- Takes torque from a wheel fixed on it and drives a servo's output wheel.
- Turns on a fixed, hardened Ø2 m6 pin. Datum: pin axis, z = 0 at the top of the lower brass bush; the upper bush starts at z = 10.3. End play 0.2 mm.
- Output wheel: 43 teeth, module 0.4, 20°, shift −0.4, at 10.8 mm centres, z 0.3 to 5.3. Ratio 43:11.
- Its own wheel: z 5.7 to 8.2, pressed on from above and set with retaining compound, and must not slip. Its broached bore repeats the pinion's teeth, topped at 4.388 mm.
- A passing wheel of radius 6.6 mm turns on an axis 8.4 mm away, z 8.6 to 9.9.
- Load at stall: 0.8 N·m from the wheel, 340 N on the teeth; 176 rpm unloaded.
- Greased.
- Quantity: 100,000 a year.

Eleven teeth would be undercut at 20°, since the shift must be at least (17 − 11) / 17 = 0.35; this pinion has 0.4. The tips are topped to 5.4 mm so that they keep a land and don't harden through. Case-hardened 16MnCr5 stands the 340 N on such small flanks.

The bore is 2.03 mm, a running fit on the pin, and leaves 0.85 mm of steel under the tooth roots.

From z 5.7 to 8.2 the same teeth are turned down to 4.4 mm. This stub keys the wheel by its form, and the full teeth below make the shoulder that it rests on. A light press of 0.012 mm and the retaining compound keep it down there. Above the stub only a 3.1 mm ring goes on. Its radius of 1.55 mm clears the passing wheel, which comes within 1.8 mm of the axis. Both ends are plain rings that rub on the bushes, and the 10.1 mm length leaves the 0.2 mm of end play.

The part in FreeCAD (millimetres):

```python
"""Third pinion."""

import math
import FreeCAD as App
import Part
from FreeCAD import Vector

PINION_THINNING, TOPPING = 0.02, 0.15  # topped pinions keep a land of at least a third of the module, this one half, so that their tips don't harden through


def polar(radius, degrees):
    return Vector(radius * math.cos(math.radians(degrees)), radius * math.sin(math.radians(degrees)), 0)


MODULE, TEETH, SHIFT, PRESSURE = 0.4, 11, 0.4, 20
TIP_D = round(MODULE * (TEETH + 2 + 2 * (SHIFT - TOPPING)), 2)
ROOT_D = MODULE * (TEETH - 2.5 + 2 * SHIFT)
END_PLAY = 0.2  # covers an error of 0.1 in the height of each of the two mouldings that hold the bushes
GEAR_GAP = END_PLAY + 0.2  # above a wheel, to the next wheel or the cover
SECOND_FACE = 1.3
THIRD_FACE = 2.5
OUTPUT_FACE = 5.0
OUTPUT_HUB = 0.3
MOTOR_FACE, MOTOR_DECK_T, PIN_BOSS_H = 22.8, 1.3, 1.3
HIGH_DECK = MOTOR_FACE + MOTOR_DECK_T
SHORT_PINION_Z = HIGH_DECK + PIN_BOSS_H
THIRD_Z = SHORT_PINION_Z + 0.25
SECOND_Z = THIRD_Z + THIRD_FACE + GEAR_GAP
COLLAR_Z = THIRD_Z - GEAR_GAP
OUTPUT_Z = COLLAR_Z - OUTPUT_FACE
LOW_DECK = OUTPUT_Z - OUTPUT_HUB
PIN_D = 2.0
PIN_PLAY = 0.03
PIVOT_BUSH_Z = SECOND_Z + SECOND_FACE + GEAR_GAP
STUB_LEAD = 0.3
RING_H = 0.15
BORE_CHAMFER = 0.08
LONG_PINION_L = PIVOT_BUSH_Z - END_PLAY - LOW_DECK
BORE_D, STUB_D, RING_D = PIN_D + PIN_PLAY, 4.4, 3.1
STUB_Z, STUB_TOP = THIRD_Z - LOW_DECK, THIRD_Z + THIRD_FACE - LOW_DECK  # its stub ends flush, clear of the second wheel


def turned(profile):
    """A body of revolution about z through (radius, z) corners."""
    # drawn on the -x side, so that the seam falls between two teeth
    points = [Vector(-r, 0, z) for r, z in profile]
    face = Part.Face(Part.makePolygon(points + points[:1]))
    return face.revolve(Vector(0, 0, 0), Vector(0, 0, 1), 360)


def teeth_plan(outside):
    """Involute teeth, the first on +x; outside tops them."""
    pitch = MODULE * TEETH / 2
    alpha = math.radians(PRESSURE)
    base, root, tip = pitch * math.cos(alpha), ROOT_D / 2, outside / 2
    thickness = MODULE * (math.pi / 2 + 2 * SHIFT * math.tan(alpha)) - PINION_THINNING

    def flank(radius, side, turn):
        # radial below the base circle
        angle = math.acos(min(base / radius, 1))
        return polar(radius, turn + side * math.degrees(thickness / (2 * pitch) + math.tan(alpha) - alpha - math.tan(angle) + angle))

    def involute(points):
        curve = Part.BSplineCurve()
        curve.interpolate(points)
        return curve.toShape()

    radii = [base + (tip - base) * (k / 4) ** 1.5 for k in range(5)]
    step = 360 / TEETH
    edges = []
    for k in range(TEETH):
        turn = k * step
        rise = [flank(r, -1, turn) for r in radii]
        fall = [flank(r, 1, turn) for r in reversed(radii)]
        foot = flank(root, 1, turn)
        edges += [
            Part.LineSegment(flank(root, -1, turn), rise[0]).toShape(),
            involute(rise),
            Part.Arc(rise[-1], polar(tip, turn), fall[0]).toShape(),
            involute(fall),
            Part.LineSegment(fall[-1], foot).toShape(),
            Part.Arc(foot, polar(root, turn + step / 2), flank(root, -1, turn + step)).toShape(),
        ]
    return Part.Face(Part.Wire(edges))


def pinion_profile():
    """The outside of a cluster pinion's blank, from its plain end at z = 0 to its stub end."""
    ring, stub, tip, c = RING_D / 2, STUB_D / 2, TIP_D / 2, BORE_CHAMFER
    return [(ring - c / 2, 0), (ring, c / 2), (ring, RING_H), (tip - c, RING_H), (tip, RING_H + c), (tip, STUB_Z),
            (stub, STUB_Z), (stub, STUB_TOP - STUB_LEAD), (stub - STUB_LEAD, STUB_TOP),
            (ring, STUB_TOP), (ring, LONG_PINION_L - c / 2), (ring - c / 2, LONG_PINION_L)]


# The bore, chamfered at both ends, from the stub end back to z = 0
bore = BORE_D / 2
bore_profile = [(bore + BORE_CHAMFER, LONG_PINION_L), (bore, LONG_PINION_L - BORE_CHAMFER),
                (bore, BORE_CHAMFER), (bore + BORE_CHAMFER, 0)]

blank = turned(pinion_profile() + bore_profile)
teeth = teeth_plan(TIP_D + 0.02).extrude(Vector(0, 0, LONG_PINION_L))

result = teeth.common(blank)
Part.show(result)
```
